This body holds the oil, piston and valves of a prosthetic knee's brake. Datum: the lower pivot's axis, z up the rod, x to the rear.

- Piston: 22 mm; its lowest point reaches z 25.0, its top z 68.9. 200 bar below it, 130 above.
- Cap: M28 × 1, engaged from z 78.9 to 82.6; oil galleries at z 72.5–73.9 and 77–78.6.
- Below: a 24 mm floating piston that rises to z 20.6, and a foot that meets the body at z 7.5 with a 27 mm recess and four M3 screws at (±14.5, ±10).
- Ball valves at (±7.2, 15.8) and (7.2, -15.8), with 7 mm plugs from below; 4 mm pins reach the first two from above.
- M8 × 0.5 needles from the rear at (y, z) = (±14.2, 59) and (14.2, 68).
- Top face at z 85, with a 4 mm detent and a 3 mm pin at radius 17.7, at 222 and -37 degrees.
- Room: 53 mm wide, 43.4 below z 9.
- Light; 1,500 a year.

Two pistons, three valves and three needles share one block, so nearly every passage can be a drilling. I turn it from 7075, mill and drill it, hone both piston bores and hard anodise it against wear.

The main bore's floor is at z 24, which leaves 3.4 mm over the floating piston. As a clamped disc at 200 bar that takes 0.75 × 20 × 11² / 3.4² = 157 MPa. A 2 mm fillet eases its corner, but the three valve ports cut in close above, and that corner is the part's weak spot in fatigue.

The valve bores start from below, where the foot backs their plugs. The block widens to 48.4 mm only round the needles; lower down, flats 43 mm apart pass the pivots.

To save mass the front is milled in two steps down to 2.4 mm of wall, where the hoop stress is 20 × 11 / 2.4 = 92 MPa before any bending. Slots lighten the back and sides, and drillings from the top drain into them. The three rear drillings go down to z 46.5, 1 mm past the slots' upper ends, and open into them about 3.7 mm wide. If they stopped at z 48.5, only their points would break into the slots, in holes about 1 mm wide that dirt can block.

The part in CadQuery (millimetres):

```python
"""Cylinder body."""

from math import acos, atan2, cos, degrees, radians, sin, sqrt, tan
import cadquery as cq

BORE = 22
BORE_FLOOR = 24
BORE_FILLET = 2
BORE_TOP = 67.6
BODY_BOTTOM, BODY_TOP, BODY_D, BODY_FLAT, NECK_D, NECK_BLEND, SPIGOT_D, SPIGOT_END = 7.5, 85, 45, 21.5, 43, 4, 27, 3.6
BLOCK_FACE, BLOCK_FRONT_R, BLOCK_SIDE, BLOCK_TAPER = 25.2, 24.2, 24.2, 14  # the valve block
VALVE_BLOCK = [(BODY_D, 50.3), (65, 55.3), (65, 72.3), (NECK_D, 80.3, NECK_BLEND)]
ACC_BORE = 24
ACC_ROOF = 20.6
GLAND_D, GLAND_THREAD, GLAND_SEAL_D, GLAND_SEAL_Z, GALLERY_D, GALLERY = 25, 28, 28.4, 82.6, 28.2, (77, 78.6)
STANCE_GALLERY_D, STANCE_GALLERY, GLAND_STEP = 26.3, (72.5, 73.9), (71.8, 72.9)  # a second gallery, under the trigger's, feeds the rod's bush
STANCE_WAY_D, STANCE_WAY_ANGLE, SWING_WAY_D, SWING_WAY_ANGLE = 1.2, 33, 2.5, 47  # from the two flexion needles to their galleries
RIB_W, RIB_PITCH = 4, 5.6
RIB_SLOTS = [((-1, 0, 1), 14.3, 12, 45.5), ((-2, 2), 13.4, 21.5, 45.5)]  # behind: the numbers of the slots from the middle, the x of their floor, the z of the centres of their lower and upper round ends
FRONT_FLOORS, FRONT_HALF, FRONT_OPEN, FRONT_CORNER = (-15, -13.4), 7.6, 27, 3.2
FRONT_ENDS, FRONT_STEP_ENDS, FRONT_SHOULDERS = (10, 72), (29.5, 64), (19.5, 51)
DRAIN_R, DRAIN_D, DRAIN_SLOTS = 17.9, 4.6, {1: ((-1, 0, 1), 46.5), -1: ((-1, 0, 1, 2), 71.5)}  # from under the collar down into the slots and the front's hollow
SIDE_SLOTS, SIDE_SLOT_W, SIDE_SLOT_FLOOR = [(-2.5, 22, 63), (2.5, 30, 54)], 3, 19.5  # x, and the z of the centres of the lower and upper round ends
SIDE_DRAIN_Y, SIDE_DRAIN_END = 18, 38  # one more runs down behind each side's slots, and ends above the accumulator's cross way
NEEDLE_Y, NEEDLE_LOW, NEEDLE_HIGH = 14.2, 59, 68
NEEDLES = [(-NEEDLE_Y, NEEDLE_LOW), (NEEDLE_Y, NEEDLE_LOW), (NEEDLE_Y, NEEDLE_HIGH)]  # extension, stance, swing
NEEDLE_PITCH = 0.5
DIAL_HOLE_D = 8
RETAINER_X = 22.8
DIAL_THREAD_END = 17.6
DIAL_FLOOR = 16.85
NEEDLE_BORE = 5
NEEDLE_FLOOR = 10.6
NEEDLE_SEAT_D = 3.3
PORT_X = 12
RISER_X = 7.2
RISER_Y = 15.8
UPPER_PORT = 68.3
SMALL_PORT_D = 2
WAY_D = 3.3
CROSS_X, CROSS_Y, CROSS_Z, CROSS_D, CROSS_SPOT_D, ACC_AT = -10.5, 15.3, 33, 2.5, 6, (-5, -16)  # to the accumulator; the cross way's plug is sunk to where it has 2.2 of wall
FLUTE_ANGLE, FLUTE_STEP, FLUTE_STEP_H, FLUTE_WIDE, FLUTE_FINE = -30, 66, 2, (6, 0.2), (2, 0.12)  # the cushion's flute: diameter and depth of its two steps
RISER_ANGLE = degrees(atan2(RISER_Y, RISER_X))
SCALLOP_D, SCALLOP_OFF, SCALLOP_Z, SCALLOP_H = 20, 5.7, 25.3, 2  # from the bore to each check valve
STEM_BORE, CHECK_D, CHECK_ROOF, BALL_D, BALL_ROOF, BALL_LIFT = 4, 6.2, 28, 5, 48, 1.3
VALVE_PLUG_D = 7
SEAT_D = 6.6
SEAT_TOP = 32
WAY_PLUG_D = 4
FILL_THREAD = 4
FILL_SEAT_D = 2
DETENT_R = 17.7
DETENT_ANGLE = 222
DETENT_D = 4
DETENT_DEPTH = 30.5
COLLAR_PIN_ANGLE = -37
COLLAR_PIN_D = 3
FOOT_SCREWS = [(sx * 14.5, sy * 10) for sx in (1, -1) for sy in (1, -1)]
POINT = tan(radians(31))  # a twist drill's cone: height over radius


def on_ball(ball, hole):
    """How far from a ball's centre the edge of a seat or spring with that bore lies."""
    return sqrt(ball**2 - hole**2) / 2


def seated(ball, chamber, hole):
    """A seated ball's centre, past the end of its drilled chamber."""
    return (chamber - hole) / 2 * POINT - on_ball(ball, hole)


SEATED_Z, EXTENSION_BALL_Z = BALL_ROOF + seated(BALL_D, CHECK_D, STEM_BORE), CHECK_ROOF + seated(BALL_D, SEAT_D, STEM_BORE)
FLEXION_BALL_Z, LOCK_BALL_Z = SEAT_TOP + on_ball(BALL_D, STEM_BORE), SEATED_Z - BALL_LIFT

CHECK_COIL_IN = 4.2
CHECK_SPRING_OFF = on_ball(BALL_D, CHECK_COIL_IN)
CHECK_SPRING_FITTED = LOCK_BALL_Z - FLEXION_BALL_Z - 2 * CHECK_SPRING_OFF
VALVE_FLOOR = EXTENSION_BALL_Z - CHECK_SPRING_OFF - CHECK_SPRING_FITTED


def rounded(corners):
    """For each corner (u, v) its point, and for each (u, v, radius) the three points of its arc."""
    spots, runs = [cq.Vector(c[0], c[1], 0) for c in corners], []
    for k, corner in enumerate(corners):
        here = spots[k]
        if len(corner) < 3:
            runs.append([here])
            continue
        back, on = (spots[k - 1] - here).normalized(), (spots[(k + 1) % len(spots)] - here).normalized()
        half = acos(back.dot(on)) / 2
        lead = corner[2] / tan(half)
        runs.append([here + back * lead, here + (back + on).normalized() * (corner[2] * (1 / sin(half) - 1)), here + on * lead])
    return [[(p.x, p.y) for p in run] for run in runs]


def outline(corners, workplane):
    """A closed wire through corners (u, v) or (u, v, radius)."""
    runs = rounded(corners)
    path = workplane.moveTo(*runs[0][-1])
    for run in runs[1:] + runs[:1]:
        path = path.lineTo(*run[0])
        if len(run) == 3:
            path = path.threePointArc(run[1], run[2])
    return path.close()


def turned(profile):
    """A turned piece, from (diameter, z) or (diameter, z, radius)."""
    return outline([(d / 2, *rest) for d, *rest in profile], cq.Workplane("XZ")).revolve(360, (0, 0), (0, 1))


def peg(at, along, d, length):
    return cq.Solid.makeCylinder(d / 2, length, cq.Vector(at), cq.Vector(along))


def polar(r, angle, z=0):
    return cq.Vector(r * cos(radians(angle)), r * sin(radians(angle)), z)


class Drilling:
    """A drilled hole; a thread is drawn at its major diameter, and sunk is the diameter of a lead-in."""

    def __init__(self, at, along, d, depth, tap=0, tap_depth=0, sunk=0):
        self.at, self.along = cq.Vector(at), cq.Vector(along)
        self.d, self.depth, self.tap, self.tap_depth, self.sunk = d, depth, tap, tap_depth, sunk

    def resized(self, d, depth, **more):
        return Drilling(self.at, self.along, d, depth, **more)

    def tool(self):
        plain = [(self.sunk + 0.02, -0.01), (self.d, (self.sunk - self.d) / 2)] if self.sunk else [(self.d, -0.01)]
        mouth = [(self.tap, -0.01), (self.tap, self.tap_depth), (self.d, self.tap_depth)] if self.tap else plain
        profile = [(0, -0.01), *mouth, (self.d, self.depth), (0, self.depth + self.d / 2 * POINT)]
        across = cq.Vector(1, 0, 0) if abs(self.along.z) > 0.9 else cq.Vector(0, 0, 1)
        return turned(profile).val().moved(cq.Location(cq.Plane(self.at, across, self.along)))


BODY_OUTSIDE = [(SPIGOT_D - 0.6, SPIGOT_END), (SPIGOT_D - 0.05, SPIGOT_END + 0.3), (SPIGOT_D - 0.05, BODY_BOTTOM), (BODY_D - 1, BODY_BOTTOM), (BODY_D, BODY_BOTTOM + 0.5),
                *VALVE_BLOCK, (NECK_D, BODY_TOP - 0.3), (NECK_D - 0.6, BODY_TOP)]
GLAND_SEAT = [(GLAND_SEAL_D + 0.5, BODY_TOP), (GLAND_SEAL_D, BODY_TOP - 0.5), (GLAND_SEAL_D, GLAND_SEAL_Z)]
GLAND_BORE = [(GLAND_THREAD - 1.1, GALLERY[0]), (STANCE_GALLERY_D, GALLERY[0] - 0.6), (STANCE_GALLERY_D, GLAND_STEP[1]), (GLAND_D, GLAND_STEP[0]), (GLAND_D, BORE_TOP), (BORE + 0.8, BORE_TOP)]
BODY_BORE = [*GLAND_SEAT, (GLAND_THREAD, GLAND_SEAL_Z), (GLAND_THREAD, GALLERY[1]), (GALLERY_D, GALLERY[1]), (GALLERY_D, GALLERY[0]), *GLAND_BORE, (BORE, BORE_TOP - 0.7), (BORE, BORE_FLOOR, BORE_FILLET), (0, BORE_FLOOR)]
BODY_WELL = [(0, ACC_ROOF), (ACC_BORE, ACC_ROOF), (ACC_BORE, SPIGOT_END + 0.9), (ACC_BORE + 0.7, SPIGOT_END)]
FLAT_START = BLOCK_FACE - 4 / tan(radians(BLOCK_TAPER))  # where the block's sides begin to close in


def flat_y(x):
    return BLOCK_SIDE - (x - FLAT_START) * tan(radians(BLOCK_TAPER))


def toward(start, end, d, before=0.0, past=0.0):
    start, end = cq.Vector(start), cq.Vector(end)
    way = (end - start).normalized()
    return Drilling(start - way * before, way, d, (end - start).Length + before + past)


def from_below(at, d, roof, **more):
    return Drilling((*at, BODY_BOTTOM), UP, d, roof - BODY_BOTTOM, **more)


UP, DOWN = (0, 0, 1), (0, 0, -1)
FILL_DEPTH = 7
FLUTE_WIDE_AT, FLUTE_FINE_AT = (polar(BORE / 2 + depth - d / 2, FLUTE_ANGLE, FLUTE_STEP - FLUTE_STEP_H) for d, depth in (FLUTE_WIDE, FLUTE_FINE))
LOCK_AT, BYPASS_AT, EXTENSION_AT = (RISER_X, RISER_Y), (-RISER_X, RISER_Y), (RISER_X, -RISER_Y)
SEAT_TOPS = {LOCK_AT: SEAT_TOP, BYPASS_AT: SEAT_TOP + BALL_LIFT}
PLUGGED_WAYS = {
    "extension port": toward((14.5, -flat_y(14.5), NEEDLE_LOW + 0.8), (PORT_X, -NEEDLE_Y, NEEDLE_LOW + 2.5), SMALL_PORT_D, 0.4, 11),
    "bypass outlet": toward(polar(BLOCK_FRONT_R, 180 - RISER_ANGLE, UPPER_PORT), polar(GLAND_D / 2 - 1, 180 - RISER_ANGLE, UPPER_PORT), WAY_D),
    "accumulator way": from_below(ACC_AT, CROSS_D, CROSS_Z + 1),
    "accumulator inlet": toward((CROSS_X, -CROSS_Y, CROSS_Z), (RISER_X, -CROSS_Y, CROSS_Z), CROSS_D),
}
WAY_PLUG_SUNK = {name: 0.8 if name == "extension port" else 0.1 for name in PLUGGED_WAYS}
FILL_WAYS = [  # oil goes in at one, and air leaves at the other; a screw presses a ball onto the seat in each
    Drilling((12.9, -flat_y(12.9), UPPER_PORT), polar(1, 90 + BLOCK_TAPER), FILL_SEAT_D, 16.2),
    toward(polar(BLOCK_FRONT_R, 240, UPPER_PORT), polar(GLAND_D / 2 - 0.6, 240, UPPER_PORT), FILL_SEAT_D),
]
VALVE_BORES = [from_below(at, VALVE_PLUG_D, VALVE_FLOOR + 0.1, sunk=VALVE_PLUG_D + 0.6) for at in (LOCK_AT, BYPASS_AT, EXTENSION_AT)]
WAYS = [  # in the order of drilling
    *[hole.resized(WAY_PLUG_D, WAY_PLUG_D + WAY_PLUG_SUNK[name]) for name, hole in PLUGGED_WAYS.items()], *PLUGGED_WAYS.values(),
    *[hole.resized(WAY_D, FILL_DEPTH, tap=FILL_THREAD, tap_depth=FILL_DEPTH - 1.1) for hole in FILL_WAYS], *FILL_WAYS,
    *[from_below(at, SEAT_D, top) for at, top in SEAT_TOPS.items()], *[from_below(at, CHECK_D, BALL_ROOF) for at in SEAT_TOPS],
    from_below(EXTENSION_AT, SEAT_D, CHECK_ROOF), Drilling((*EXTENSION_AT, CHECK_ROOF), UP, STEM_BORE, NEEDLE_LOW + 0.5 - CHECK_ROOF),
    *[Drilling((*at, BODY_TOP), DOWN, STEM_BORE, BODY_TOP - BALL_ROOF + 0.5, sunk=STEM_BORE + 0.6) for at in SEAT_TOPS],
    Drilling((NEEDLE_FLOOR + 1, -NEEDLE_Y - NEEDLE_SEAT_D / 2, NEEDLE_LOW), (-1, 0, 0), 1.5, 4),  # the notch
    # these three need no plug; the first and last start in an inside corner, which keeps the drill from skidding,
    # but the second, the swing way, meets the wall of the cap's thread first, at a slant, so an end mill must start it
    toward(polar(STANCE_GALLERY_D / 2, STANCE_WAY_ANGLE, STANCE_GALLERY[0]), (PORT_X + 0.5, NEEDLE_Y, NEEDLE_LOW), STANCE_WAY_D, 2.2, -2),
    toward(polar(GALLERY_D / 2, SWING_WAY_ANGLE, GALLERY[1]), (PORT_X, NEEDLE_Y, NEEDLE_HIGH + 1.5), SWING_WAY_D, 5),
    toward(polar(ACC_BORE / 2, degrees(atan2(ACC_AT[1], ACC_AT[0])), ACC_ROOF - 0.8), (*ACC_AT, BORE_FLOOR - 0.6), SMALL_PORT_D, 4),
]
SCALLOPS = [polar(SCALLOP_OFF, angle, SCALLOP_Z) for angle in (RISER_ANGLE, 180 - RISER_ANGLE, -RISER_ANGLE)]
NEEDLE_CHAMBERS = [Drilling((DIAL_FLOOR, y, z), (-1, 0, 0), NEEDLE_BORE, DIAL_FLOOR - NEEDLE_FLOOR, sunk=NEEDLE_BORE + 0.6) for y, z in NEEDLES]
NEEDLE_SEATS = [Drilling((NEEDLE_FLOOR, y, z), (-1, 0, 0), NEEDLE_SEAT_D, NEEDLE_FLOOR - RISER_X + 0.5) for y, z in NEEDLES]
RETAINER_HOLES = [Drilling((RETAINER_X, y / NEEDLE_Y * (flat_y(RETAINER_X) + 0.6), z), (0, -y / NEEDLE_Y, 0), 2.5, 7, 3, 5.6) for y, z in NEEDLES]
DETENT_HOLE = Drilling(polar(DETENT_R, DETENT_ANGLE, BODY_TOP), DOWN, DETENT_D + 0.1, DETENT_DEPTH)
COLLAR_PIN_HOLE = Drilling(polar(DETENT_R, COLLAR_PIN_ANGLE, BODY_TOP), DOWN, COLLAR_PIN_D - 0.02, 6)
DRAINS = [Drilling((way * sqrt(DRAIN_R**2 - (k * RIB_PITCH) ** 2), k * RIB_PITCH, BODY_TOP), DOWN, DRAIN_D, BODY_TOP - end) for way, (numbers, end) in DRAIN_SLOTS.items() for k in numbers]
SIDE_DRAINS = [Drilling((x, side * SIDE_DRAIN_Y, BODY_TOP), DOWN, DRAIN_D, BODY_TOP - SIDE_DRAIN_END) for x, side in ((SIDE_SLOTS[0][0], -1), (0, 1))]
FOOT_TAPS = [Drilling((x, y, BODY_BOTTOM), UP, 2.5, 9, 3, 7) for x, y in FOOT_SCREWS]


def front_steps():
    """The floors of the hollow in the barrel's front; both run out at the sides."""
    half, out, r, (low, high) = FRONT_HALF, FRONT_OPEN, FRONT_CORNER, FRONT_SHOULDERS
    tongue = [(-half, low), (-half, FRONT_ENDS[0], r), (half, FRONT_ENDS[0], r), (half, low)]
    steps = zip(FRONT_FLOORS, (low, FRONT_STEP_ENDS[0]), (FRONT_ENDS[1], FRONT_STEP_ENDS[1]), (tongue, []))
    return [
        outline([(-out, start), *more, (out, start), (out, end), (-half, end, r), (-half, high), (-out, high)], cq.Workplane("YZ", origin=(x, 0, 0)))
        for x, start, end, more in steps
    ]


valve_block = (
    cq.Workplane("XY")
    .moveTo(0, BLOCK_SIDE)
    .lineTo(FLAT_START, BLOCK_SIDE)
    .lineTo(BLOCK_FACE, flat_y(BLOCK_FACE))
    .lineTo(BLOCK_FACE, -flat_y(BLOCK_FACE))
    .lineTo(FLAT_START, -BLOCK_SIDE)
    .lineTo(0, -BLOCK_SIDE)
    .threePointArc((-BLOCK_FRONT_R, 0), (0, BLOCK_SIDE))
    .close()
    .extrude(90)
)
body = turned(BODY_OUTSIDE + BODY_BORE + BODY_WELL).intersect(valve_block)

for numbers, floor, low, high in RIB_SLOTS:  # the slots between the ribs
    slots = (
        cq.Workplane("YZ", origin=(floor, 0, (low + high) / 2))
        .pushPoints([(k * RIB_PITCH, 0) for k in numbers])
        .slot2D(high - low + RIB_W, RIB_W, 90)
        .extrude(15)
    )
    body = body.cut(slots)
for step in front_steps():
    body = body.cut(step.extrude(-15))
for way in (1, -1):
    flat = cq.Workplane("XY", origin=(0, way * (BODY_FLAT + 30) / 2, 0)).box(20, 30 - BODY_FLAT, VALVE_BLOCK[0][1], centered=(True, True, False))
    body = body.cut(flat)
    for x, low, high in SIDE_SLOTS:
        slot = (
            cq.Workplane("XZ", origin=(x, way * SIDE_SLOT_FLOOR, (low + high) / 2))
            .slot2D(high - low + SIDE_SLOT_W, SIDE_SLOT_W, 90)
            .extrude(-way * 8)
        )
        body = body.cut(slot)

# M8 x 0.5
body = body.cut(cq.Workplane("YZ", origin=(DIAL_THREAD_END, 0, 0)).pushPoints(NEEDLES).circle(DIAL_HOLE_D / 2).extrude(9))
body = body.cut(cq.Workplane("YZ", origin=(DIAL_FLOOR, 0, 0)).pushPoints(NEEDLES).circle((DIAL_HOLE_D - NEEDLE_PITCH) / 2).extrude(2))

body = body.cut(peg(PLUGGED_WAYS["accumulator inlet"].at, (-1, 0, 0), CROSS_SPOT_D, 12))
body = body.cut(peg(FLUTE_WIDE_AT, UP, FLUTE_WIDE[0], FLUTE_STEP_H))
body = body.cut(peg(FLUTE_FINE_AT, UP, FLUTE_FINE[0], 5))
for at in SCALLOPS:
    body = body.cut(peg(at, UP, SCALLOP_D, SCALLOP_H))
for hole in [*VALVE_BORES, *WAYS, *NEEDLE_CHAMBERS, *NEEDLE_SEATS, *RETAINER_HOLES, DETENT_HOLE, COLLAR_PIN_HOLE, *DRAINS, *SIDE_DRAINS, *FOOT_TAPS]:
    body = body.cut(hole.tool())

result = body
```
